- Two of these lie under a drone's motor controller, one for each row of power transistors. One channel may take 50 A for seconds while its neighbours idle, and that heat has to be shared out.
- Datum: board centre, y along the board, 74 x 99 mm.
- The row runs along x 28.4. A thermal pad 6 mm wide and 92 mm long lies between it and this part.
- Posts 2 mm high stand between this part and the board, on M3 screws at (10, ±24). Below is a flat laminate plate. Flanges of press nuts stand 0.6 mm proud of it, 6 mm across, at x 35 and y -35.5, -9.5, 16.5 and 42.5.
- Live metal to stay clear of: motor wire holes, 1.4 mm, along x 34.3; supply lands out to x 8.6 between y -9 and 11; plug pins on the centre line at y -46 and 38.
- The same part must serve the other side, turned half round.
- 600 a year.

Laminate carries heat away badly, so the part has to soak up bursts and even them out along the row. I use 6061, which conducts better than the harder alloys, 1.5 mm thick. At about 8.7 g it stores 8 J for each degree.

It is 96 mm long and covers the whole pad. The outer edge at x 31.5 just backs the pad and stays 2 mm from the wire holes and 0.5 mm from the nut flanges. The inner edge is at x 6 around the two screws, which have 3.4 mm holes. It steps back to x 10 in the middle, 1.4 mm clear of the supply lands, and again at both ends, beside the plug pins.

Both ends are alike, so one part turned half round fits the other row. It is milled out of sheet in one set-up, since it has no features on its faces. Anodising insulates it in case a solder point touches.

The model, in build123d:

```python
"""Heat spreader. Lies under one row of the motor controller's transistors; the inner edge keeps clear of the soldered leads."""

from build123d import *

SIDES = (1, -1)
M3_CLEAR = 3.4
ESC_HOLES = (20, 48)
SPREADER_X = (6, 31.5)
SPREADER_LENGTH = 96
SPREADER_T = 1.5


def outline(corners):
    """A polygon through (x, y) or (x, y, corner radius)."""
    with BuildSketch() as sketch:
        Polygon(*[corner[:2] for corner in corners], align=None)
        for x, y, radius in (corner for corner in corners if len(corner) == 3):
            fillet(sketch.vertices().sort_by_distance((x, y, 0))[0], radius)
    return sketch.sketch


(inside, outside), end, screw = SPREADER_X, SPREADER_LENGTH / 2, ESC_HOLES[1] / 2
edge = [(inside + 4, -end, 2), (inside + 4, -screw - 10, 4), (inside, -screw - 4, 4), (inside, 4 - screw, 4), (inside + 4, 10 - screw, 4)]
with BuildPart() as spreader:
    with BuildSketch():
        add(outline([(outside, end, 2), (outside, -end, 2), *edge, *[(x, -y, r) for x, y, r in reversed(edge)]]))
        with Locations(*[(ESC_HOLES[0] / 2, side * screw) for side in SIDES]):
            Circle(M3_CLEAR / 2, mode=Mode.SUBTRACT)
    extrude(amount=SPREADER_T)

result = spreader.part
```
